Grippers of up to 141 kg, load included, bolt to the end of a lift arm, and this piece is the face that they bolt to. It closes a square steel tube, 76.2 mm outside with a 4.8 mm wall and 6 mm corner radius, and is welded to it. The gripper has four M10 screws on a 45 mm square, centred on the tube, and its face stands upright, so the weight hangs across the screws. Nobody can reach behind the face once the arm is built. Grippers are changed now and then over the years. We make sixty arms a year.

Nuts can't be held inside a closed tube, so the threads have to be in the plate itself. I make it 15 mm thick, which gives the M10 screws one and a half diameters of thread and stands up to repeated changes. The weight, 1,383 N, is only 346 N of shear on each screw. It also acts ahead of the face, and so pulls on the upper two: for every 100 mm that the centre of gravity lies out from the plate, 138 N m over the 45 mm between the rows, or about 1.5 kN a screw. An M10 screw of class 8.8 stands some 33 kN, so even 500 mm out, at 7.7 kN, leaves plenty.

The outline repeats the tube's, 76.2 mm square with 6 mm corners, so the weld runs round a flush edge. The holes' edges come 27.5 mm from the middle, and the tube's inside is at 33.3 mm. The screws can therefore go right through into the hollow, and a slightly long one does no harm.

S235 is strong enough and welds easily. The plate is laser-cut, and tapped while it is still loose and easy to clamp.

CAD program (build123d, mm):

```python
"""Tip plate."""

from build123d import *

TUBE_R = 6
FOREARM_W = 76.2
TIP_T, TIP_PITCH, TIP_THREAD = 15, 45, 10


def square(pitch_x, pitch_y=None):
    return [(u * pitch_x / 2, v * (pitch_y or pitch_x) / 2) for u, v in ((-1, -1), (1, -1), (1, 1), (-1, 1))]


with BuildPart() as part:
    with BuildSketch():
        RectangleRounded(FOREARM_W, FOREARM_W, TUBE_R)
    extrude(amount=TIP_T)
    with Locations(*square(TIP_PITCH)):
        Hole(TIP_THREAD / 2)

result = part.part
```
